The motor of a workshop compressor stands on two rubber mounts, which lie wider apart than its feet. A part is needed to carry the feet on the mounts.

Positions are from the centre of the four foot bolts, x along the shaft and y across.

- Motor feet: M16 bolts at x ±152.5, y ±159 mm. The feet are flat underneath and reach out to y ±194.
- Mounts: 75 mm in diameter, at x 0, y ±235, each with an M12 stud 37 mm long pointing up.
- The feet's undersides are 8 mm above the mounts' tops.
- Load: up to about 1,300 N on each mount, by estimate.
- Room: the cabinet's door lining begins 283 mm from the shaft line.
- Surroundings: dusty workshop air, in rooms up to 40 °C.
- Quantity: 300 a year. We cut, fold and coat sheet metal ourselves.

Feet and mounts are 8 mm apart in height, so a flat plate of that thickness joins them without any bends or welds. It is laser-cut from S235 and powder-coated, which needs no tooling at 300 a year.

The plate is 369 mm long and 545 mm wide. It tapers toward each mount and ends 37.5 mm beyond the stud, so it covers the whole rubber and stays 10 mm clear of the door lining.

Each mount pushes up 41 mm outside the edge of the motor's foot. There the plate is about 361 mm wide, but the push comes in over the mount's 75 mm and can't spread to the full width on so short a way. Even if a strip only 75 mm wide took it all, it would bend with 1,300 × 41 / (75 × 8² / 6) = 67 MPa, well below the 235 MPa at which S235 yields.

A window of 260 × 230 mm in the middle saves about 3.7 kg. All corners are rounded to 20 mm, so the window has no sharp notches. The holes are 18.5 mm for M16 and 13.5 mm for M12, which gives the bolts some play to line up.

The model, in CadQuery:

```python
"""Motor cradle."""

import cadquery as cq

CLEAR = {4: 4.5, 5: 5.5, 6: 6.6, 8: 9, 10: 11, 12: 13.5, 16: 18.5}
MOTOR_FEET = (318, 305)
MOUNT_D = 75
CRADLE_T = 8
CRADLE_MOUNT = 235

x, y = MOTOR_FEET[1] / 2 + 32, MOTOR_FEET[0] / 2 + 35
tip = CRADLE_MOUNT + MOUNT_D / 2
cradle = (
    cq.Workplane("XY")
    .polyline([(x, -y), (x, y), (40, tip), (-40, tip), (-x, y), (-x, -y), (-40, -tip), (40, -tip)])
    .close()
    .rect(260, 230)
    .extrude(CRADLE_T)
    .edges("|Z")
    .fillet(20)
)
cradle = (
    cradle.faces(">Z")
    .workplane(origin=(0, 0, 0))
    .rect(MOTOR_FEET[1], MOTOR_FEET[0], forConstruction=True)
    .vertices()
    .hole(CLEAR[16])  # IEC 200L feet
)
cradle = (
    cradle.faces(">Z")
    .workplane(origin=(0, 0, 0))
    .pushPoints([(0, -CRADLE_MOUNT), (0, CRADLE_MOUNT)])
    .hole(CLEAR[12])
)

result = cradle
```
